- Keeps a hot aluminium sink apart from its neighbours: one piece below it, on a painted steel floor, and one above it, under a plastic fan.
- Sink: 40 x 40 mm, normally 61 °C; a cut-out limits it to 130 °C. Its air channels fill an area of about 28 x 35 mm in the middle.
- Fan: 40 x 40 mm with a 38 mm opening. The air must pass through.
- M3 screws on a 32 mm square run through into the sink, and their clamping must not slacken with heat.
- Carries under 1 kg.
- Needed: 1,600 a year.

Heat and steady clamping rule out ordinary thermoplastics. Phenolic laminate stays firm at 130 °C and insulates, and as flat sheet it needs no tool of its own: outline and opening are routed and the four 3.4 mm holes drilled, with the dust drawn off. A laser would char the edges and drive harmful fumes out of the resin.

The outline follows sink and fan, 40 x 40 mm. A round opening of 35 mm leaves 2.5 mm at the sides and 3.4 mm of material beside each screw hole. It covers the far ends of the outer air channels, which I accept for the sake of those edges.

At 4 mm thick, about 600 mm² of contact passes roughly 0.04 W/K. With the sink 38 K above the room, that is some 1.5 W into the floor. The two steel screws from below add perhaps 3 W, still little beside the heat that the air takes. Both places use the same piece.

The part in CadQuery (millimetres):

```python
"""Cooler frame."""

import cadquery as cq

LEFT, RIGHT = -1, 1
SIDES = (LEFT, RIGHT)
SINK_W = 40
COOLER_FRAME_T, COOLER_BORE, COOLER_SCREW_PITCH = 4, 35, 32  # the holes of a 40 mm fan


def corners(size, centre=(0, 0)):
    return [(centre[0] + x * size[0] / 2, centre[1] + y * size[1] / 2) for x in SIDES for y in SIDES]


COOLER_HOLES = corners((COOLER_SCREW_PITCH, COOLER_SCREW_PITCH))

frame = (
    cq.Workplane("XY")
    .box(SINK_W, SINK_W, COOLER_FRAME_T, centered=(True, True, False))
    .edges("|Z")
    .fillet(1)
    .faces(">Z")
    .workplane(origin=(0, 0, COOLER_FRAME_T))
    .hole(COOLER_BORE)
    .pushPoints(COOLER_HOLES)
    .hole(2 * 1.7)
)

result = frame
```
